The rear cover of a servo motor closes the wiring space and carries both cable connectors. z runs rearward from its sealing face, +Y is up, and the motor's axis is the origin.
- Rear plate: 89 mm square, corners on a 109 mm circle; M4 screws with 9 mm washers on a 97 mm circle, at 45°. Four tapered pegs, 5 mm at the foot, at radius 35.1 mm and 45°, centre the cover.
- Gasket: 3 mm wide, round a cross-shaped opening 82.6 mm long with 50 mm arms.
- Inside: a wiring guard and sockets reach z = 28 and x = ±38.
- Connectors: two 26 mm square flanges at y = 51, centred on x = ±16 and z = 14.3; M2.5 × 8 screws on a 20 mm square; 17 mm way for the leads.
- Label: 48 × 30 mm on the rear.
- IP54; 4,000 a year.

The four screws sit in the corners, so the raised part becomes a cross between them and the screw heads rest on a rim 3.5 mm thick. The cross gives the wiring the full width in both directions.

It is die-cast in A380 with walls of 2.5 mm. At 31.5 mm high it leaves 1 mm above the guard. The sides have 2° of draft. The inner corners are rounded to 6 mm and sit over the four pegs with a gap of under 0.5 mm.

The connectors stand on two pads that grow out of the top arm, each 26.6 mm wide at the sealing face and drafted to about the flange's width. The pads' tops and the lead ways face up, across the mould's opening, so one slide forms them. The pad tops and the sealing face are then milled flat, because both carry gaskets. The M2.5 threads are 6.2 mm long, more than the screws reach. A recess 0.4 mm deep keeps the label's edges from being rubbed off.

The part in build123d (millimetres):

```python
"""Cover."""

import functools
import math
from build123d import *

BODY, BODY_CORNER_D, HOUSING_L = 89, 109, 153
STOCK = 0.5
DRAFT = 2
ROOT_R = 0.5
COVER_PCD = 97
LAND_Z = 2.4
COVER_AT = HOUSING_L + LAND_Z
COVER_RIM_T, COVER_H, CROSS_L, CROSS_W, COVER_R = 3.5, 31.5, 87.6, 55, 3.5
COVER_WALL, COVER_INNER_R = 2.5, 1.5
OPENING = (CROSS_L - 2 * COVER_WALL, CROSS_W - 2 * COVER_WALL)
PAD_TOP, PAD_W, PAD_L, PAD_DRAFT, PAD_R, PAD_BLEND = 51, 26.6, 28, 1, 2, 1.5
PAD_HOLE_D, PAD_TAP_L = 17, 6.2
CONNECTOR_PITCH, CONNECTOR_AT = 32, 169.7
BASE_HOLES = 20
REAR_LABEL, LABEL_RECESS, LABEL_MARGIN = (48, 30), 0.4, 0.7
UP = (Align.CENTER, Align.CENTER, Align.MIN)
DOWN = (Align.CENTER, Align.CENTER, Align.MAX)
PITCHES = {2.5: 0.45, 3: 0.5, 4: 0.7, 5: 0.8}


def tan(degrees):
    return math.tan(math.radians(degrees))


def polar(r, degrees):
    return r * math.cos(math.radians(degrees)), r * math.sin(math.radians(degrees))


def corners(x, y):
    return [(x, y), (-x, y), (-x, -y), (x, -y)]


COVER_SCREWS = corners(*polar(COVER_PCD / 2, 45))
BASE_SCREWS = corners(BASE_HOLES / 2, BASE_HOLES / 2)
PAD_SIDES = (-CONNECTOR_PITCH / 2, CONNECTOR_PITCH / 2)
PAD_Z = CONNECTOR_AT - COVER_AT


def turned(*outline):
    """A solid of revolution about Z, from its outline as (diameter, z)."""
    with BuildPart() as part:
        with BuildSketch(Plane.XZ):
            Polygon(*[(d / 2, z) for d, z in outline], align=None)
        revolve(axis=Axis.Z)
    return part.part


def drill_depth(d, thread_l):
    return thread_l + 3 * PITCHES[d]


def blind_hole(d, length, drill_d, depth):
    """From z = 0 down: the tapped or reamed length, the drill's run-out, and its point."""
    return turned((0, 0), (d, 0), (d, -length), (drill_d, -length), (drill_d, -depth), (0, -depth - drill_d / 2 / tan(70)))


def tapped_hole(d, thread_l):
    return blind_hole(d, thread_l, d - PITCHES[d], drill_depth(d, thread_l))


def clipped_square(side, corner_d):
    with BuildSketch() as sketch:
        Rectangle(side, side)
        Circle(corner_d / 2, mode=Mode.INTERSECT)
    return sketch.sketch


def cross_points(length, width):
    a, b = length / 2, width / 2
    return [(a, b), (b, b), (b, a), (-b, a), (-b, b), (-a, b), (-a, -b), (-b, -b), (-b, -a), (b, -a), (b, -b), (a, -b)]


def cross_boss(length, width, bottom, top, convex_r, concave_r):
    """A drafted cross with rounded corners and a rounded top edge."""
    with BuildPart() as boss:
        with BuildSketch(Plane.XY.offset(bottom)):
            Polygon(*cross_points(length, width), align=None)
        extrude(amount=top - bottom)
        draft(boss.faces().filter_by(Plane.XY, reverse=True), Plane.XY.offset(bottom), DRAFT)
        inner = lambda e: abs(abs(e.center().X) - abs(e.center().Y)) < 1
        upright = lambda: [e for e in boss.edges() if e.bounding_box().size.Z > 5]
        fillet([e for e in upright() if not inner(e)], convex_r)
        fillet([e for e in upright() if inner(e)], concave_r)
        fillet(boss.faces().sort_by(Axis.Z)[-1].edges(), convex_r - 0.5)
    return boss.part


@functools.cache
def cover_skin():
    """The outside as cast, with stock on the sealing face and the pads."""
    spread, foot = 2 * (COVER_RIM_T + STOCK) * tan(DRAFT), CROSS_W / 2 - COVER_WALL
    cross = cross_boss(CROSS_L + spread, CROSS_W + spread, -STOCK, COVER_H, COVER_R, COVER_R)
    with BuildPart() as pads:
        with BuildSketch(Plane.XY.offset(-STOCK)):
            with Locations(*[(x, foot) for x in PAD_SIDES]):
                Rectangle(PAD_W, PAD_TOP + 2 - foot, align=(Align.CENTER, Align.MIN))
        extrude(amount=PAD_L + STOCK, taper=PAD_DRAFT)
        fillet(pads.edges().group_by(Axis.Z)[-1].filter_by(Axis.Y), PAD_R)
        split(bisect_by=Plane.ZX.offset(PAD_TOP + STOCK), keep=Keep.BOTTOM)
    with BuildPart() as skin:
        add([cross, pads.part])
        fillet([e for e in new_edges(cross, pads.part, combined=skin.part) if e.center().Z > 0], PAD_BLEND)
        extrude(Pos(0, 0, -STOCK) * clipped_square(BODY, BODY_CORNER_D), COVER_RIM_T + STOCK, taper=DRAFT)
        on_rim = [e for e in skin.edges(Select.NEW) if abs(e.center().Z - COVER_RIM_T) < 0.01]
        fillet([e for e in on_rim if abs(e.center().X) > PAD_W / 2 or e.center().Y < 0], ROOT_R)
        with BuildSketch(Plane.XY.offset(COVER_H)):
            RectangleRounded(*[size + 2 * LABEL_MARGIN for size in REAR_LABEL], LABEL_R + LABEL_MARGIN)
        extrude(amount=-LABEL_RECESS, taper=20, mode=Mode.SUBTRACT)
    return skin.part


@functools.cache
def cover_core():
    return cross_boss(*OPENING, -STOCK, COVER_H - COVER_WALL, COVER_INNER_R, COVER_R + COVER_WALL)


def pad_holes():
    """The cored ways from the connectors into the cover."""
    depth = PAD_TOP + STOCK - (CROSS_L / 2 - COVER_WALL) + 2
    with BuildPart() as holes:
        with Locations(*[Location((x, PAD_TOP + STOCK, PAD_Z), (-90, 0, 0)) for x in PAD_SIDES]):
            Cone(PAD_HOLE_D / 2 - depth * tan(3), PAD_HOLE_D / 2, depth, align=DOWN)
    return holes.part


LABEL_R = 2

skin, core, holes, tap = cover_skin(), cover_core(), pad_holes(), tapped_hole(2.5, PAD_TAP_L)
with BuildPart() as cover:
    add(skin)
    add([core, holes], mode=Mode.SUBTRACT)
    split(bisect_by=Plane.XY, keep=Keep.TOP)
    split(bisect_by=Plane.ZX.offset(PAD_TOP), keep=Keep.BOTTOM)
    with Locations(*COVER_SCREWS):
        Cylinder(4.5 / 2, COVER_RIM_T, align=UP, mode=Mode.SUBTRACT)
    with Locations(*[Location((x, PAD_TOP, PAD_Z), (-90, 0, 0)) for x in PAD_SIDES]):
        with Locations(*BASE_SCREWS):
            add(tap, mode=Mode.SUBTRACT)

result = cover.part
```
